This part closes the 190 × 88 mm opening in the top of an oil tank and carries the filler neck and the level switch. From the opening's centre, six M5 screws stand at x 0 and ±105, y ±54, with 10 mm washers, and press a sponge seal; the neck, at x 53, has an M40 thread, four lugs 5 mm wide that reach to a radius of 21.5 mm and go 1.8 mm deep, and a flat sealing ring of 44 to 48 mm, while the switch, at x -53, has an M20 thread and a ring of 20 to 27 mm. Opening and closing the filler cap must not turn the neck, the tank's top measures 240 × 140 mm, the hall is dusty and wet, and the yearly need is 1,000.

Nothing here needs a fold, so the lid is a flat 2 mm S235 plate, laser cut and powder coated. At 224 × 122 mm it overlaps the opening by 17 mm all round. That makes room for the seal and puts the screws 7 mm from the edge, with the washers wholly on the plate.

Neck and switch drop through holes of 40.5 and 20.5 mm, 0.5 mm over their threads. Four notches round the neck's hole take its lugs, so the cap's torque goes into the plate and not into the lock nut. They are 5.5 mm wide and reach a radius of 21.75 mm, which gives the lugs 0.25 mm of play. The notch corners lie at 21.9 mm, just inside the sealing ring's 22 mm, so the ring still bears on unbroken metal. The sheet's 2 mm also holds the full 1.8 mm of lug. The screw holes are 5.5 mm.

The model, in CadQuery:

```python
"""Lid."""

import cadquery as cq

M20F = 20
M40F = 40
CLEAR_M5 = 5.5
SHEET = 2
LID, LID_R = (224, 122), 5
LID_SCREWS = [(x, y) for x in (-105, 0, 105) for y in (-54, 54)]
FILLER_X, SWITCH_X = 53, -53
FILLER_HOLE, SWITCH_HOLE = M40F + 0.5, M20F + 0.5
LUG_R = 21.5
LUG_W = 5
LUG_PLAY = 0.25

lug_length = 2 * (LUG_R + LUG_PLAY)
lug_width = LUG_W + 2 * LUG_PLAY

lid = (
    cq.Workplane("XY")
    .rect(*LID)
    .extrude(SHEET)
    .edges("|Z")
    .fillet(LID_R)
    .faces(">Z")
    .workplane(origin=(0, 0, SHEET))
    .pushPoints(LID_SCREWS)
    .hole(CLEAR_M5)
    .pushPoints([(FILLER_X, 0)])
    .hole(FILLER_HOLE)
    .pushPoints([(SWITCH_X, 0)])
    .hole(SWITCH_HOLE)
    .pushPoints([(FILLER_X, 0)])
    .rect(lug_length, lug_width)
    .cutThruAll()
    .pushPoints([(FILLER_X, 0)])
    .rect(lug_width, lug_length)
    .cutThruAll()
)

result = lid
```
